A sushi roll is closed by a table of hinged slats. This is the one that stays still, with a moving slat hinged along each long edge.

Datum: centre plane for x, front hinge axis for y, the slat's underside for z.

- It lies on blocks from x = ±62 to ±110, held by M3 screws at x = ±104, y = 9.5 and 19.5.
- Hinge axes: y = 0 and 29, z = 4.1. The 4 mm pins reach from x = ±97.5 to ±119.5. The moving slats grip them from ±108.25 outward.
- A link on each side pivots on an M3 shoulder screw at y = 9.5, z = 9.5, and runs outside x = ±124.6.
- Loads: 100 N down at the centre; 415 N up, shared by the hinges.
- Warm sticky rice, daily washing. 500 a year.

Hinges, pivots and tabletop can all come from one sheet, which leaves fewer joints for rice to collect in. I use 2 mm 304, laser-cut, curled and bent, then coated with PTFE against sticking.

Each long edge has two curls, from x = 97 to 108, rolled to a 4.2 mm bore so that they turn freely on the pins. Outside them the edge is cut back 4.6 mm from the hinge axis, to make room for the neighbours' knuckles. At full load a curl carries about 104 N, and 104 × 3.1/7.3 = 44 MPa.

At each end a 9 mm wide ear bends up to x = 124.5, just inside the link, with an M3 thread for its pivot.

Between the blocks 124 mm are free. With 100 N at the centre and the ends taken as free to tilt, 100 × 124/4/19.1 = 163 MPa and the slat sags 1.1 mm. That is below the yield of 304, about 205 MPa.

The part in CadQuery (millimetres):

```python
"""Fixed slat. Drawn with its front hinge axis at y = 86 and its underside at z = 141."""

import math
import cadquery as cq

TABLE_HALF = 119.5
SLAT = 2
SLAT_Z = 141
HINGE_MIDDLE = 86
HINGE_REAR = 115
HINGE_PIN = 4
KNUCKLES = (97, 108)
HINGE_Z = SLAT_Z + SLAT + HINGE_PIN / 2 + 0.1
LINK_FIXED = (HINGE_MIDDLE + 9.5, 150.5)
EAR_R = 3.3
EAR_BEND = 3
EAR_X = TABLE_HALF + EAR_BEND
GUIDE_X = 104
GUIDE_Y = (HINGE_MIDDLE + HINGE_REAR) / 2

CLEAR = {3: 3.4, 4: 4.5, 5: 5.5, 6: 6.6, 8: 8.5}  # clearance holes; a tapped hole is drawn at its major diameter

C45 = math.sqrt(0.5)

# right half of the deck, notched beside the knuckles
k0, k1 = KNUCKLES
notch = HINGE_Z - SLAT_Z + 0.5
deck = (
    cq.Workplane("XY", origin=(0, 0, SLAT_Z))
    .polyline([
        (0, HINGE_MIDDLE + 0.2),
        (k0, HINGE_MIDDLE + 0.2),
        (k0, HINGE_MIDDLE),
        (k1, HINGE_MIDDLE),
        (k1, HINGE_MIDDLE + notch),
        (TABLE_HALF, HINGE_MIDDLE + notch),
        (TABLE_HALF, HINGE_REAR - notch),
        (k1, HINGE_REAR - notch),
        (k1, HINGE_REAR),
        (k0, HINGE_REAR),
        (k0, HINGE_REAR - 0.2),
        (0, HINGE_REAR - 0.2),
    ])
    .close()
    .extrude(SLAT)
)

# knuckles, rolled up three quarters of a turn round the hinge axes
r_out = HINGE_Z - SLAT_Z
r_in = r_out - SLAT
knuckle = (
    cq.Workplane("YZ", origin=(k0, 0, 0))
    .moveTo(HINGE_MIDDLE, SLAT_Z)
    .threePointArc(
        (HINGE_MIDDLE - r_out * C45, HINGE_Z + r_out * C45),
        (HINGE_MIDDLE + r_out, HINGE_Z),
    )
    .lineTo(HINGE_MIDDLE + r_in, HINGE_Z)
    .threePointArc(
        (HINGE_MIDDLE - r_in * C45, HINGE_Z + r_in * C45),
        (HINGE_MIDDLE, SLAT_Z + SLAT),
    )
    .close()
    .extrude(k1 - k0)
)
rear_knuckle = knuckle.mirror("XZ", (0, GUIDE_Y, 0))

# ears for the side links
(y, z), y0, y1, root = LINK_FIXED, LINK_FIXED[0] - 4.5, LINK_FIXED[0] + 4.5, SLAT_Z + SLAT + EAR_BEND
bend_out = EAR_BEND + SLAT
ear = (
    cq.Workplane("XZ", origin=(0, y1, 0))
    .moveTo(TABLE_HALF, SLAT_Z)
    .threePointArc(
        (TABLE_HALF + bend_out * C45, root - bend_out * C45),
        (EAR_X + SLAT, root),
    )
    .lineTo(EAR_X + SLAT, z + EAR_R)
    .lineTo(EAR_X, z + EAR_R)
    .lineTo(EAR_X, root)
    .threePointArc(
        (TABLE_HALF + EAR_BEND * C45, root - EAR_BEND * C45),
        (TABLE_HALF, SLAT_Z + SLAT),
    )
    .close()
    .extrude(y1 - y0)
    .edges("|X and >Z")
    .fillet(4)
)
link_hole = cq.Workplane("YZ", origin=(EAR_X, y, z)).circle(3 / 2).extrude(SLAT)

guide_holes = (
    cq.Workplane("XY", origin=(GUIDE_X, GUIDE_Y, SLAT_Z))
    .pushPoints([(0, -5), (0, 5)])
    .circle(CLEAR[3] / 2)
    .extrude(SLAT)
)

half = (
    deck.union(knuckle)
    .union(rear_knuckle)
    .union(ear)
    .cut(link_hole)
    .cut(guide_holes)
)

result = half.union(half.mirror("YZ"))
```
